Design the arm of a folding quadcopter, 400,000 a year. It carries a motor, guards the propeller and serves as a landing leg.

Datum: hinge axis, x outward, z up, in flight. The body's fork is 8.6 wide, with a 3.2 × 8.5 bush. The motor is 7 × 16.5, upright at x 41, top at z -0.8; its propeller sweeps 54 mm at z 2.9. Two 0.6 mm leads run to the hinge under a 0.95 mm cover with 1.55 mm pegs at x 12 and 28. The body's centre line is at x -23, its underside at z -10.5.

It folds up 97 degrees, and four must then fit within 95 mm each way. Open, it rests on a wall 3.5 inboard, leaning 1.5 degrees. That wall is cut away round the hinge, to a radius of 6 within y ±1.6 and of 5 from y -3.1 to 0, so that a detent's lobe and the gate's pad can swing past. A sprung plunger (10 N, nose radius 1.5, centred 5.1 inboard) must hold it both ways, against 25 mN·m. Closed, it stops on a lip 2.9 outboard and 5.9 up, and its tip gets a 10 N squeeze.

Guard, arm and leg become one piece if the arm is part of a sphere. The outer face has a 46.2 mm radius, so four close into a ball about 83 mm across. Open, the lowest point is 11 mm below the body.

It is moulded in nylon 6 for toughness, drawn along the motor's axis; a slide forms the 3.4 mm hinge bore. The skin thins from 2.1 mm at the root to 1.35 at the tip.

The strut is a channel for the leads. The pod has an 8.6 mm bore with four ribs that grip the can 0.2 mm tight, and a 1.2 mm slit lets it spring open.

The knuckle's lobe peaks at 5.8 mm. Its flanks meet the plunger at 30 degrees, so it holds 10 × tan 30° × 5.1 = 29 mN·m.

The guard's band is the weak spot. Under 10 N at the tip a lone arm would see some 80 MPa; it needs its closed neighbours' support, which has to be tested.

The model, in build123d:

```python
"""Petal."""

from functools import cache
from math import cos, radians, sin, sqrt, tan
from build123d import *

RIB = 0.95
DRAFT = 1.0
FOLD = 97
ROTOR_X = 41
ARMS = {"front left": (225, -1, 15), "front right": (315, 1, 12), "rear right": (45, -1, -5), "rear left": (135, 1, 0)}
HEADINGS = [heading for heading, _, _ in ARMS.values()]
BALL_X, BALL_Z, BALL_R = 32.5, 24.7, 46.2
SKIN, SKIN_TAPER, GROOVE = 1.8, 0.5, 0.3  # 2.1 thick at the root, 1.35 at the tip
RIM = [(73.8, 0), (73, 5), (70.7, 10.5), (66.8, 15.7), (62, 19.6), (56, 22.8), (49, 25.1), (40, 26.2), (30, 25), (21.5, 21.1),
       (15, 15.9), (10.5, 11.5), (7.3, 9.6), (3.8, 8), (-0.8, 6.3)]  # x, y of the guard's outer edge
OPENING = [(71.1, 0, 30), (70.3, 4.4, 29), (68.1, 9.3, 27), (64.1, 13.9, 23), (58.4, 17.6, 19), (51, 20.4, 16), (42, 21.5, 14), (33.4, 20.6, 12),
           (25, 17.3, 7), (19.8, 13.7, 4), (16.6, 9.8, 3), (16.1, 6.8, 2), (17.5, 4.3, 2), (21, 3.1, 2), (26, 3, 2), (31, 3.4, 2), (35, 4.3, 2),
           (38.3, 5.5, 2), (41.5, 6.1, 2), (44.7, 4.8, 2), (46.5, 2.5, 2), (47, 0, 2)]
SPINE = [(-4, 4.3), (6, 4.3), (19, 2.9), (38, 2.9)]  # x and half width of the strut, at its foot
SPINE_Z, SPINE_R, SPINE_DRAFT = 19, 35.5, 0.7  # centre height and radius of its hollow back
KNUCKLE_R, BACK_DRAFT, STOP_STEP = 3.5, 1.5, 0.3  # the root's walls and web stand that step above the cover, and take the closed stop
GATE_PAD = (-4.4, -3, -2.8, -1.7)
GATE_Z = (-1.8, -0.7)
POD_D, POD_BORE, POD_TOP = 10.8, 8.6, -7.2
POD_SLIT, POD_GRIP = 1.2, 0.2  # the slit takes the leads, and lets the pod spring open on the can
WINDOW_X, WINDOW_L, WINDOW_W = 35.6, 3.8, 3.2
COVER_FROM = 7
WEB_END = 5.8
PEGS = (12, 28)
PEG_HOLE = 1.5
LEAD_ROOM = 1.3
LOBE_W = 2.6
FLANK = 30
FLANK_R = (3.6, 4.5)
CREST_R = 1
NOSE_R, NOSE_X = 1.5, 5.1
PLAY = 0.1
MOTOR_D = 7
MOTOR_L = 16.5
MOTOR_TOP = -0.8
MOTOR_Z = MOTOR_TOP - MOTOR_L
BUSH_D = 3.2


def rectangle(x0, x1, y0, y1):
    return [(x0, y0), (x1, y0), (x1, y1), (x0, y1)]


def turned(point, angle):
    a = radians(angle)
    return point[0] * cos(a) - point[1] * sin(a), point[0] * sin(a) + point[1] * cos(a)


def outline(points, inset=0, radius=0):
    with BuildSketch() as sketch:
        with BuildLine():
            Polyline(*points, close=True)
        make_face()
        if inset:
            offset(amount=-inset, kind=Kind.INTERSECTION)
        if radius:
            fillet(sketch.vertices(), radius)
    return sketch.sketch


def prism(shape, z0, z1, draft=DRAFT):
    """A sketch or a list of corners at z0, drawn up or down to z1 and narrowing on the way."""
    face = (outline(shape) if isinstance(shape, list) else shape).face()
    way = (0, 0, abs(z1 - z0))
    solid = Solid.extrude_taper(face, way, draft) if draft else Solid.extrude(face, way)
    return (solid if solid.center().Z * (z1 - z0) > 0 else solid.mirror(Plane.XY)).translate((0, 0, z0))


def peg(at, d, z0, z1, draft=DRAFT):
    """A round boss or core pin, d across at z0 and narrowing toward z1."""
    plane = Plane((*at, z0), z_dir=(0, 0, z1 - z0))
    return Solid.make_cone(d / 2, d / 2 - abs(z1 - z0) * tan(radians(draft)), abs(z1 - z0), plane) if draft else Solid.make_cylinder(d / 2, abs(z1 - z0), plane)


def rod(x, z, d, y0, y1):
    return Solid.make_cylinder(d / 2, y1 - y0, Plane((x, y0, z), z_dir=(0, 1, 0)))


def across(points, y0, y1):
    """A side view (x, z) drawn straight from y0 to y1."""
    return Solid.extrude(Face(Wire.make_polygon([(x, y0, z) for x, z in points])), (0, y1 - y0, 0))


def at_corners(*shapes):
    return [shape.rotate(Axis.Z, heading) for heading in HEADINGS for shape in shapes]


def ball(inset=0):
    return Solid.make_sphere(BALL_R - inset, Plane((BALL_X, 0, BALL_Z), x_dir=(0, 0, 1), z_dir=(0, 1, 0)))


def hollow(deeper=0):
    """The skin's inner face."""
    return ball(SKIN - deeper).translate((SKIN_TAPER, 0, 0))


def on_ball(x, y, inset=0):
    return Vector(x, y, BALL_Z - sqrt((BALL_R - inset) ** 2 - (x - BALL_X) ** 2 - y ** 2))


def spine_back(below=0):
    """All that lies above the strut's hollow back."""
    return Solid.make_cylinder(SPINE_R + below, 20, Plane((BALL_X, -10, SPINE_Z), x_dir=(0, 0, 1), z_dir=(0, 1, 0)))


def spine_plan(inset=0, start=SPINE[0][0], end=SPINE[-1][0]):
    half = [(start, SPINE[0][1]), *[(x, y) for x, y in SPINE[1:-1] if start < x], (end, SPINE[-1][1])]
    return [*[(x, inset - y) for x, y in half], *[(x, y - inset) for x, y in half[::-1]]]


def lofted_wall(feet, leans, z0, z1, closed):
    """A solid from z0 to z1 whose side runs through the feet, each leaning by so many mm a mm of height."""
    wires = []
    for z in (z0, z1):
        points = [Vector(foot.X + lean.X * (z - foot.Z), foot.Y + lean.Y * (z - foot.Z), z) for foot, lean in zip(feet, leans)]
        steps = [0]
        for a, b in zip(feet, feet[1:] + feet[:closed]):
            steps.append(steps[-1] + (b - a).length)
        edge = Edge.make_spline(points, periodic=closed, parameters=steps)
        wires.append(Wire([edge] if closed else [edge, Edge.make_line(points[-1], points[0])]))
    return Solid.make_loft(wires, ruled=True)


@cache
def guard_outside():
    """The guard's outer edge leans toward a point 8 mm above the ball's centre, and so stands within 9 degrees of square to the skin."""
    feet = [on_ball(x, -y) for x, y in RIM[:0:-1]] + [on_ball(x, y) for x, y in RIM]
    apex = Vector(BALL_X, 0, BALL_Z + 8)
    return lofted_wall(feet, [(apex - foot) / (apex - foot).Z for foot in feet], -23, 8, False)


@cache
def guard_opening():
    rows = [*OPENING, *[(x, -y, draft) for x, y, draft in OPENING[-2:0:-1]]]
    feet, leans = [on_ball(x, y) for x, y, _ in rows], []
    for k, (_, _, draft) in enumerate(rows):
        way = sum(((b - a).normalized() for a, b in ((feet[k - 1], feet[k]), (feet[k], feet[(k + 1) % len(rows)]))), Vector())
        leans.append(Vector(-way.Y, way.X).normalized() * tan(radians(draft)))
    return lofted_wall(feet, leans, -23, 5, True)


def guard_groove():
    """The band is hollowed on its inner face, between two beads."""
    def edge(share, lean):
        centre, half = Vector(BALL_X, 0, BALL_Z), []
        for (x0, y0), (x1, y1, _) in zip(RIM[:10], OPENING):
            half.append(centre + (on_ball(x0, y0) * (1 - share) + on_ball(x1, y1) * share - centre).normalized() * (BALL_R - SKIN))
        feet = [Vector(p.X, -p.Y, p.Z) for p in half[:0:-1]] + half
        return lofted_wall(feet, [Vector(p.X - BALL_X, p.Y).normalized() * lean for p in feet], -23, 8, False)
    return (edge(0.25, 0.05) - edge(0.6, -0.3)) & hollow(GROOVE)


def behind_root():
    """All that lies behind the root's back face, which is the open stop."""
    return across([(-KNUCKLE_R, 0), (-KNUCKLE_R + 12 * tan(radians(BACK_DRAFT)), -12), (-20, -12), (-20, 0.5), (-KNUCKLE_R - 0.02, 0.5)], -12, 12)


def knuckle_web():
    return prism(rectangle(-6, WEB_END, -LOBE_W / 2 - 0.1, LOBE_W / 2 + 0.1), -12, 7, 0.5)


def lobe():
    """The detent's lobe: two round flanks, which meet the nose the fold angle apart."""
    with BuildPart() as part:
        with BuildSketch(Plane.XZ) as sketch:
            for radius, side, turn, mode in zip(FLANK_R, (1, -1), (0, -FOLD), (Mode.ADD, Mode.INTERSECT)):
                x, z = turned((NOSE_R + radius, 0), side * FLANK)
                with Locations(turned((x - NOSE_X, z), turn)):
                    Circle(radius, mode=mode)
            fillet(sketch.vertices().sort_by_distance((0, 0, 0))[-1], CREST_R)
        extrude(amount=LOBE_W, both=True)
        add(knuckle_web(), mode=Mode.INTERSECT)
    return part.part


def lead_window():
    """The window at the pod's foot: its steel also opens the pod's wall for the leads."""
    return prism(rectangle(WINDOW_X - WINDOW_L / 2, WINDOW_X + WINDOW_L / 2, -WINDOW_W / 2, WINDOW_W / 2), -23, MOTOR_Z - 0.1)


@cache
def make_petal():
    foot, pod = -22, (ROTOR_X, 0)
    spine = prism(spine_plan(), foot, 5, SPINE_DRAFT)
    with BuildPart() as guard:
        add(guard_outside())
        add(spine)
        add(ball(), mode=Mode.INTERSECT)
        add([hollow(), guard_opening(), guard_groove()], mode=Mode.SUBTRACT)
    with BuildPart() as side:  # the strut seen along the hinge, stepped down for its cover
        add(across(rectangle(-KNUCKLE_R - 1, ROTOR_X, foot, 0), -6, 6))
        add(spine_back(-STOP_STEP), mode=Mode.SUBTRACT)
        add(spine_back(RIB) & across(rectangle(COVER_FROM - PLAY, ROTOR_X, foot, 0), -7, 7), mode=Mode.SUBTRACT)
        add(rod(0, 0, 2 * KNUCKLE_R, -6, 6))
    with BuildPart() as channel:
        add(prism(spine_plan(RIB + 27 * tan(radians(SPINE_DRAFT)) - 0.25, -5, ROTOR_X), 5, foot, 0.5))
        add(knuckle_web(), mode=Mode.SUBTRACT)
        for x in PEGS:  # webs that take the cover's pegs; the leads pass over them
            add(prism(rectangle(x - 1.7, x + 1.7, -5, 5), foot, 0, 0.5) - spine_back(RIB + LEAD_ROOM), mode=Mode.SUBTRACT)
    with BuildPart() as frame:
        add(spine)
        add(side.part, mode=Mode.INTERSECT)
        add(channel.part, mode=Mode.SUBTRACT)
        add(peg(pod, POD_D, foot, POD_TOP))
        add(peg(pod, POD_BORE, POD_TOP, foot, 0.5), mode=Mode.SUBTRACT)
        add(prism(rectangle(ROTOR_X - POD_D / 2 - 0.3, ROTOR_X, -POD_SLIT / 2, POD_SLIT / 2), POD_TOP, MOTOR_Z - 0.2, 0.5), mode=Mode.SUBTRACT)
        # four ribs seat the can on ledges, and grip it near their top, where the pod gives
        can, grip = MOTOR_D / 2, (MOTOR_D - POD_GRIP) / 2
        rib = across([(can - 0.9, foot), (can - 0.9, MOTOR_Z), (can, MOTOR_Z), (can, POD_TOP - 5), (grip, POD_TOP - 3.5), (grip, POD_TOP - 1.4), (can + 0.4, POD_TOP - 0.6),
                      (POD_BORE / 2 + 0.3, POD_TOP - 0.6), (POD_BORE / 2 + 0.3, foot)], -1, 1) & prism(rectangle(1, 6, -0.6, 0.6), foot, POD_TOP, 0.5)
        add([r.translate(pod) for r in at_corners(rib)])
        add(ball(SKIN / 2), mode=Mode.INTERSECT)
    with BuildPart() as petal:
        add(guard.part)
        add(frame.part)
        add([behind_root(), lead_window()], mode=Mode.SUBTRACT)
        add([lobe(), prism(rectangle(*GATE_PAD), *GATE_Z, 0)])
        add(rod(0, 0, BUSH_D + 2 * PLAY, -6, 6), mode=Mode.SUBTRACT)
        add([peg((x, 0), PEG_HOLE, 0, on_ball(x, 0, RIB).Z + 0.3, 0) for x in PEGS], mode=Mode.SUBTRACT)
    return petal.part


result = make_petal()
```
